A plastic cable cap sits on a motor's flat top and must keep out hose water (IP65). Design its seal. Origin midway between the cap's screws, on the metal; y toward the motor's rear; mm.

- Cap rim: x ±13.6 from y −14.7 to 3.6, then cut back to x ±10.8 at y 6.4. Its wall is 1.6 thick.
- Screws at x ±11 stand on metal feet 4.4 across, which hold the rim 1.2 above the metal. The cap's wall passes inside each screw, with its inner face 3.9 from the screw's centre.
- The metal has joints across it at y −4.0 and 5.8. Liquid sealant closes the faces of the first, which runs on under the cap's opening.
- Keep free: a plug 11.4 wide, from y −3.2 to 1.8; an earth terminal 6 across at (7.6, −7.5).
- The seal must stay in the cap while the cap is lowered.
- Up to 100 °C; 20,000 a year.

Silicone keeps its spring at 100 °C and is soft enough to take up a small step at the two joints that it crosses. It can't stop water that runs within the front joint, beneath it; the sealant between that joint's faces does. It is moulded, because a lip rules out cutting it from sheet.

The flat part is 1.5 mm thick, and the metal feet stop the cap at 1.2 mm: a squeeze of 20% that does not depend on how hard the screws are driven. Its outline follows the cap's rim. Slots 4.8 mm wide, open to the sides, clear the feet, so the sealing line runs inside the screws and no water can follow a thread inward.

A lip 0.7 mm wide rises 0.7 mm inside the cap's wall, with 0.3 mm of play, and centres the gasket. With that play all round, a plain lip would grip nothing, and the gasket could drop out while the cap is lowered. So the lip's outer face has six rounded nibs that stand 0.5 mm proud and press at least 0.2 mm against the wall: two at the front, two at the rear and one at each side at y −11, clear of the earth terminal. The middle is open. Between the screws the opening is 12.2 mm wide, which passes the plug with 0.4 mm each side, and it also clears the earth terminal.

The model, in build123d:

```python
"""Power gasket. Its lip centres it in the cap's mouth, and the lip's nibs hold it there."""

from build123d import *

POWER_GASKET = (1.5, 1.2)
LIMITER_FOOT_D = 4.4
GASKET_LIP = 0.7
GASKET_LIP_PLAY = 0.3
GASKET_NIB, NIB_X, NIB_Y = 0.5, 4, -11  # the nibs stand so far proud of the lip, more than its play; places at the front and rear, and at the sides
CAP_HALF, CAP_WALL, CAP_SCREW_X, CAP_SCALLOP_D, SCALLOP_WALL = 13.6, 1.6, 11, 5.8, 1
POWER_CAP_H = 11.8
POWER_CAP = ((0, ((CAP_HALF, -14.7), (CAP_HALF, 3.6), (10.8, 6.4))),
             (2.7, ((13.5, -14.6), (13.5, 3.5), (10.7, 6.2))),
             (POWER_CAP_H, ((10.9, -14.3), (10.9, 3), (9.3, 4.6))))


def cap_section(z, half, inset=0.0):
    with BuildSketch(Plane.XY.offset(z)) as section:
        Polygon(*half, *[(-x, y) for x, y in reversed(half)], align=None)
        if inset:
            offset(amount=-inset, kind=Kind.INTERSECTION)
        fillet(section.vertices(), 0.8)
    return section.sketch


def screw_slots(width, z=0.0):
    """Round each screw, and open to the cap's side."""
    with BuildSketch(Plane.XY.offset(z)) as slots:
        with GridLocations(2 * CAP_SCREW_X + 6, 1, 2, 1):
            SlotCenterToCenter(6, width)
    return slots.sketch


def gasket_outline(rows):
    with BuildSketch() as outline:
        add(cap_section(0, rows[0][1]))
        add(screw_slots(LIMITER_FOOT_D + 0.4), mode=Mode.SUBTRACT)
    return outline.sketch


def power_opening(inset):
    """So far inside the power cap's rim."""
    with BuildSketch() as opening:
        add(cap_section(0, POWER_CAP[0][1], CAP_WALL + inset))
        boss = CAP_SCALLOP_D / 2 + SCALLOP_WALL + inset
        with Locations((0, CAP_HALF - boss)), GridLocations(2 * (CAP_SCREW_X + CAP_HALF - boss), 1, 2, 1):
            RectangleRounded(2 * CAP_HALF, 2 * CAP_HALF, boss, mode=Mode.SUBTRACT)
    return opening.sketch


def gasket_nibs():
    """Round, and centred on the lip's outer face: two at the front, two at the rear and one at each side."""
    (_, front), *_, (_, rear) = POWER_CAP[0][1]
    inset = CAP_WALL + GASKET_LIP_PLAY
    with BuildSketch() as nibs:
        with Locations([(s * x, y) for s in (1, -1) for x, y in ((NIB_X, front + inset), (NIB_X, rear - inset), (CAP_HALF - inset, NIB_Y))]):
            Circle(GASKET_NIB)
    return nibs.sketch


height = POWER_GASKET[0] + GASKET_LIP
with BuildPart() as part:
    extrude(gasket_outline(POWER_CAP), amount=POWER_GASKET[0])
    extrude(power_opening(GASKET_LIP_PLAY), amount=height)
    extrude(gasket_nibs(), amount=height)
    extrude(power_opening(GASKET_LIP_PLAY + GASKET_LIP), amount=height, mode=Mode.SUBTRACT)

result = part.part
```
